Guides and seals one rod at the front of an air cylinder. Datum: its inner end; z runs outward.
- Rod: 5.96 mm, sliding 30 mm at up to 500 mm/s. It carries 2.15 N sideways, 68.1 mm from the datum at full stroke. Only the bushes' own play is allowed.
- Housing: 11 mm seat up to z = 15.2, then a 12 mm mouth, both anodised.
- A retaining washer bears on the outer end at z = 22.2.
- Bought pieces to hold: sintered bushes 6 x 8 x 6 and 6 x 9 x 6; rod seal 6 x 9.2 x 2.6, needing 0.3 mm of end play; O-ring 9 x 1, sealing in the 11 mm seat.
- A soft ring, 9.4 mm outside, strikes the inner end with up to 330 N.
- 8 bar inside. It must draw out for service.
- Quantity: 10,000 a year.

Play at the tooling depends on how far apart the bushes are and how true they run. I turn the part from 6061 and bore both bush seats, the seal recess and the collar in one chucking. The 8 mm bush goes in first and the 9 mm bush after it, so each has its own shoulder and both enter from the same end. They lie at z = 3 to 9 and 13.3 to 19.3, which puts their outer ends 16.3 mm apart. The space between, 8.3 mm across, holds grease.

The collar, 7 mm long and 12.01 mm across, is a light press in the mouth. It takes out the play there but still lets the rod pull the cartridge. The body is 10.93 mm and free in its seat.

The O-ring groove has a 9.4 mm root, for a squeeze of a fifth. Inside it the bore is 6.3 mm, clear of the rod, which leaves a solid end for the soft ring to strike.

The part in OpenSCAD (millimetres):

```openscad
// Cartridge.

$fn = 96;

STROKE = 30;
EDGE = 0.1;  // broken edges of the end faces
// lead-in for seals and press fits, measured on the radius
LEAD = 0.2;
LEAD_ANGLE = 30;
CHAMFER = 0.3;
LENGTH = 77;
SEAT = 11;
MOUTH = 12;
CORD = 1;
GROOVE_W = 1.5;
GROOVE_DEPTH = 0.8;
PLUG_LENGTH = 6;
BUMPER_T = 2;
REAR_GAP = 0.8;  // free space left behind the piston when the rod is fully in
FRONT_BUMPER_T = 4;
HOLDER_STUB = 1.3;
HOLDER_FLANGE = 1;
MAGNET_T = 2;
MAGNET_PLAY = 0.1;
PISTON_LAND = 0.8;
PISTON_FRONT_LAND = 1;
GUIDE_GROOVE_W = 2.1;
PISTON_GROOVE_W = 1.8;
ROD_WAY = 6.3;
CARTRIDGE_GROOVE_Z = 1;
INNER_BUSH = 8;
OUTER_BUSH = 9;
BUSH_LENGTH = 6;
INNER_BUSH_Z = 3;
GREASE_ROOM = 8.3;
ROD_SEAL_D = 9.2;
ROD_SEAL_LENGTH = 2.6;
ROD_SEAL_PLAY = 0.3;
COLLAR_LENGTH = 7;
COLLAR_PRESS = 0.01;  // anodising adds 0.01; with the retaining washer out, the rod draws the cartridge for service
CARTRIDGE_PLAY = 0.07;  // of the body; the pressed bushes and the anodising take 0.03 of it
WASHER_T = 0.5;
RING_GROOVE_W = 0.7;
RING_LAND = 1.2;
LEAD_LENGTH = LEAD / tan(LEAD_ANGLE);
CARTRIDGE_D = SEAT - CARTRIDGE_PLAY;
COLLAR_D = MOUTH + COLLAR_PRESS;
CARTRIDGE_GROOVE_D = SEAT - 2 * GROOVE_DEPTH;
HOLDER_LENGTH = HOLDER_STUB + HOLDER_FLANGE;
HEAD_Z = HOLDER_LENGTH + MAGNET_T + MAGNET_PLAY;
PISTON_GROOVE_Z = HEAD_Z + PISTON_LAND;
GUIDE_GROOVE_Z = PISTON_GROOVE_Z + PISTON_GROOVE_W + PISTON_LAND;
PISTON_LENGTH = GUIDE_GROOVE_Z + GUIDE_GROOVE_W + PISTON_FRONT_LAND;
PISTON_Y = PLUG_LENGTH + REAR_GAP + BUMPER_T - HOLDER_STUB;
BUMPER_Y = PISTON_Y + PISTON_LENGTH;
CARTRIDGE_Y = BUMPER_Y + FRONT_BUMPER_T + STROKE;
RING_Y = LENGTH - RING_LAND - RING_GROOVE_W;
WASHER_Y = RING_Y - WASHER_T;
CARTRIDGE_LENGTH = WASHER_Y - CARTRIDGE_Y;
COLLAR_Z = CARTRIDGE_LENGTH - COLLAR_LENGTH;
ROD_SEAL_Z = CARTRIDGE_LENGTH - ROD_SEAL_LENGTH - ROD_SEAL_PLAY;
OUTER_BUSH_Z = ROD_SEAL_Z - BUSH_LENGTH;

function lead_length(big, small) = (big - small) / 2 / tan(LEAD_ANGLE);

// Radius and height of each corner of the cartridge's stepped bore, from its mouth to the inner bush's shoulder.
function cartridge_bore() =
    let (inner_end = INNER_BUSH_Z + BUSH_LENGTH)
    [
        [ROD_SEAL_D / 2 + LEAD, CARTRIDGE_LENGTH],
        [ROD_SEAL_D / 2, CARTRIDGE_LENGTH - LEAD_LENGTH],
        [ROD_SEAL_D / 2, ROD_SEAL_Z],
        [OUTER_BUSH / 2, ROD_SEAL_Z - lead_length(ROD_SEAL_D, OUTER_BUSH)],
        [OUTER_BUSH / 2, OUTER_BUSH_Z],
        [GREASE_ROOM / 2, OUTER_BUSH_Z],
        [GREASE_ROOM / 2, inner_end + lead_length(GREASE_ROOM, INNER_BUSH)],
        [INNER_BUSH / 2, inner_end],
        [INNER_BUSH / 2, INNER_BUSH_Z]
    ];

module cartridge() {
    rotate_extrude()
        difference() {
            polygon(concat(
                [
                    [ROD_WAY / 2, 0],
                    [CARTRIDGE_D / 2 - LEAD, 0],
                    [CARTRIDGE_D / 2, LEAD_LENGTH],
                    [CARTRIDGE_D / 2, COLLAR_Z],
                    [COLLAR_D / 2 - EDGE, COLLAR_Z],
                    [COLLAR_D / 2, COLLAR_Z + CHAMFER],
                    [COLLAR_D / 2, CARTRIDGE_LENGTH - EDGE],
                    [COLLAR_D / 2 - EDGE, CARTRIDGE_LENGTH]
                ],
                cartridge_bore(),
                [[ROD_WAY / 2, INNER_BUSH_Z]]
            ));
            translate([CARTRIDGE_GROOVE_D / 2, CARTRIDGE_GROOVE_Z])
                square([CORD, GROOVE_W]);
        }
}

cartridge();
```
